A switching contact carries a brittle plastic rod on its end to quench the arc, and the rod needs a core that ties it to the copper. The core must insulate, since it bridges the gap where the arc burns. From the copper's end face, a hole 6.5 mm across runs 18 mm back into the contact, and the core is glued in there. Forwards, the plastic is injected round the core, 12.5 mm across and 50 mm long, and must close over its tip. The plastic may not work loose when the bushing drags on it, nor snap off when a lineman pokes it in crooked from the end of a stick. No force has been set for either. Contacts are made at 30,000 a year, one core each.

Glass fibres along the length give bending strength without conducting, so the core is pultruded glass-epoxy rod. Stock 6.35 mm rod goes into the 6.5 mm hole with a thin film of glue all round.

It is sawn to 64 mm: 17.5 in the copper and 46.5 in the plastic, which leaves 3.5 mm to close over the tip. The glued area is π × 6.35 × 17.5 = 349 mm², good for about 700 N at 2 MPa.

Plastic doesn't stick to the rod, so a waist is turned in it, 5 mm across and 6 long, starting 32 mm from the copper. The plastic shrinks into it and is keyed. The waist sits well forward, where a side knock bends the core little, and the full diameter stays at the copper's end. The front edge has a 0.5 mm chamfer.

CAD program (CadQuery, mm):

```python
"""Glass-epoxy core; the plastic shrinks into its waist. z = 0 is the copper's end face, and +z runs forwards into the plastic"""

import cadquery as cq

CHAMFER = 0.5
PIN_D, PIN_IN, PIN_OUT, WAIST_AT, WAIST_L, WAIST_D = 6.35, 17.5, 46.5, 32, 6, 5

pin = (
    cq.Workplane("XY", origin=(0, 0, -PIN_IN))
    .circle(PIN_D / 2)
    .extrude(PIN_IN + WAIST_AT)
    .faces(">Z")
    .workplane()
    .circle(WAIST_D / 2)
    .extrude(WAIST_L)
    .faces(">Z")
    .workplane()
    .circle(PIN_D / 2)
    .extrude(PIN_OUT - WAIST_AT - WAIST_L)
    .faces(">Z")
    .edges()
    .chamfer(CHAMFER)
)

result = pin
```
